Four of these struts hold up a 38 kg survey drone, so 400 are made a year. Each leans 40.8° from vertical; along its axis from the ankle point, a foot with a 22.3 mm bore supports it at 8 mm, and a metal yoke with a 22 mm bore takes it from 304 mm to a stop at 343 mm, where an M5 bolt crosses at 324.6 mm. Touchdown at 1 m/s puts 1,500 N vertically on the ankle, which it must survive without a permanent bend; in a harder landing it should give way before the yoke, and be replaceable outdoors with that one bolt.

Bending at the yoke's mouth governs: 1,500 N x sin 40.8° x 304 mm = 298 N m. A 22 mm tube with a 3 mm wall, ground to 21.95 mm there, has a section modulus of 745 mm³. It sees 400 MPa, or 406 MPa with the thrust along it. That needs 7075-T6, which yields near 500 MPa.

The leg is a straight 335 mm length, sawn from stock. Its top 42 mm is ground to 21.95 mm, for a sliding fit that comes apart without a press. A small chamfer leads it in. Paint stops below this length.

The 5.1 mm cross hole lies 20 mm inside the yoke, away from the highest bending. When overloaded, the tube bends at the yoke's mouth, where the moment peaks; only the sliding fit and the bolt hold the length inside.

The part in FreeCAD (millimetres):

```python
"""Leg. It gives way before its yoke does, and is changed from outside by one bolt."""

import math
import FreeCAD as App
import Part
from FreeCAD import Vector

RAKE = 8.6
LEG_D, LEG_WALL, LEG_START, LEG_END = 22, 3, 8, 343
LEG_PLAY, LEG_GROUND = 0.05, 42  # ground off its upper end, and how far
SOCKET_ALONG = 321


def turned(*outline):
    """A body of revolution about z, from (radius, z) corners."""
    points = [Vector(x, 0, z) for x, z in outline]
    face = Part.Face(Part.makePolygon(points + points[:1]))
    return face.revolve(Vector(0, 0, 0), Vector(0, 0, 1), 360)


LEG_HOLE_AT = SOCKET_ALONG / math.cos(math.radians(RAKE))
LEG_HOLE_D = 5.1


def leg_end():
    """The ground end that slides into a yoke, as (radius, z)."""
    r = (LEG_D - LEG_PLAY) / 2
    return [(r, LEG_END - LEG_GROUND), (r, LEG_END - 1), (r - 0.4, LEG_END)]


r, bore = LEG_D / 2, LEG_D / 2 - LEG_WALL
leg = turned((bore, LEG_START), (r, LEG_START), (r, LEG_END - LEG_GROUND), *leg_end(), (bore, LEG_END))
hole = Part.makeCylinder(LEG_HOLE_D / 2, 2 * LEG_D, Vector(-LEG_D, 0, LEG_HOLE_AT), Vector(1, 0, 0))

result = leg.cut(hole)
Part.show(result)
```
